Each of a pipe crawler's six wheels is driven through one of these flanges, so 1,200 are needed a year. With the axle's shoulder as zero and outward positive, the axle offers a 12.9 mm hexagon 10.5 long with an M8 thread in its end; the wheel's hub has a 20 mm bore and a 5.5 mm web whose inner face lies at 7, with four M4 screws on a 30 mm circle; and a fixed 38 mm boss, holding the axle's seal, ends at −2.5. It passes up to 20 N m either way, runs in sewage and grit that must be kept off that seal, and comes off the axle by taking out a single M8 screw, which bears on its outer end at 16 when no further wheel is fitted.

Sewage, grit and repeated fitting call for stainless, and the part is round, so I turn it from 303. The 13 mm hexagon is rotary-broached blind, 11 mm deep. That is deeper than the axle's hexagon is long, so the M8 screw pulls on the closed end and clamps the flange against the axle's shoulder. Nothing rattles when the drive reverses. The closed end is 3.5 mm thick. A further 1.5 mm drilled below the hexagon holds the broach's chips.

A 19.96 mm pilot centres the hub and still leaves 2.5 mm of wall over the hexagon's corners. Behind it an 8.5 mm disc gives the four M4 screws their threads.

The disc's rim runs back as a skirt over the fixed boss, overlapping it by 4.5 mm with a 0.5 mm gap. Grit has to turn a corner through that gap before it reaches the seal.

The model, in build123d:

```python
"""Wheel flange. z points outward, and the axle's shoulder, the brief's zero, lies at z = 72."""

import math
from build123d import *

SLIP = 0.04
FLANGE_Y = 72
HUB_WEB = (79, 84.5)
PILOT_END = 88
PILOT_D = 20
WHEEL_BOLT_R = 15
AXLE_END = 82.5
FLANGE_FLOOR = 84.5
SKIRT_R = 22
SKIRT_Y = 65
SKIRT_GAP = 0.5
COVER_BOSS_Y = 69.5
COVER_BOSS_D = 38
AXLE_HEX = 13
UP, DOWN = (Align.CENTER, Align.CENTER, Align.MIN), (Align.CENTER, Align.CENTER, Align.MAX)
WAY = {"x": Vector(1, 0, 0), "y": Vector(0, 1, 0), "z": Vector(0, 0, 1)}


def circle_of(radius, count, start=0):
    return [(radius * math.cos(a), radius * math.sin(a)) for a in (math.radians(start + k * 360 / count) for k in range(count))]


def outline(points, radius=0):
    with BuildSketch() as sketch:
        with BuildLine():
            Polyline(*points, close=True)
        make_face()
        if radius:
            fillet(sketch.vertices(), radius)
    return sketch.sketch


def hexagon(across, within=0):
    """A hexagon, or what lies between it and a circle."""
    with BuildSketch() as sketch:
        if within:
            Circle(within / 2)
        RegularPolygon(across / 2, 6, major_radius=False, mode=Mode.SUBTRACT if within else Mode.ADD)
    return sketch.sketch


def across(axis, at):
    return {"x": Plane.YZ.offset(at), "y": Plane.XZ.offset(-at), "z": Plane.XY.offset(at)}[axis]


def spots(axis, points, at, way=1):
    """Places on a face, with z pointing that way along the axis."""
    face = across(axis, at)
    return [Plane(face.from_local_coords(tuple(p)), face.x_dir, WAY[axis] * way).location for p in points]


def pad(axis, sketch, start, end, mode=Mode.ADD):
    extrude(across(axis, min(start, end)) * sketch, amount=abs(end - start), dir=WAY[axis], mode=mode)


def pocket(axis, sketch, start, end):
    pad(axis, sketch, start, end, Mode.SUBTRACT)


def turned(profile, mode=Mode.ADD):
    """Revolves (radius, z) about Z; a third number chamfers that corner."""
    points = []
    for k, (r, z, *edge) in enumerate(profile):
        corner, ends = Vector(r, z), (profile[k - 1], profile[(k + 1) % len(profile)])
        points += [corner + (Vector(*end[:2]) - corner).normalized() * edge[0] for end in ends] if edge else [corner]
    revolve(Plane.XZ * outline(points), Axis.Z, mode=mode)


def drill(axis, points, d, face, end, point=False, sink=0):
    """Holes from face to end, with the drill's point, and a 90 degree countersink of that diameter."""
    way = math.copysign(1, face - end)
    with Locations(*spots(axis, points, end, way)):
        Cylinder(d / 2, abs(face - end), align=UP, mode=Mode.SUBTRACT)
        if point:
            Cone(0, d / 2, 0.3 * d, align=DOWN, mode=Mode.SUBTRACT)
    if sink:
        with Locations(*spots(axis, points, face, way)):
            Cone(d / 2, sink / 2, (sink - d) / 2, align=DOWN, mode=Mode.SUBTRACT)


pilot, skirt, face = (PILOT_D - SLIP) / 2, COVER_BOSS_D / 2 + SKIRT_GAP, COVER_BOSS_Y + 2 * SKIRT_GAP
with BuildPart() as flange:
    turned([(0, FLANGE_Y), (9.5, FLANGE_Y), (9.5, face), (skirt, face), (skirt, SKIRT_Y, 0.5), (SKIRT_R, SKIRT_Y, 0.5), (SKIRT_R, HUB_WEB[0], 0.5),
            (pilot, HUB_WEB[0]), (pilot, PILOT_END, 0.5), (0, PILOT_END)])
    drill("z", [(0, 0)], 8.4, PILOT_END, FLANGE_Y)
    drill("z", [(0, 0)], AXLE_HEX - 0.1, FLANGE_Y, FLANGE_FLOOR)  # deeper than the hexagon, for the broach's chips
    pocket("z", hexagon(AXLE_HEX), FLANGE_Y, AXLE_END + 0.5)
    drill("z", circle_of(WHEEL_BOLT_R, 4, 45), 4, HUB_WEB[0], face)

result = flange.part
```
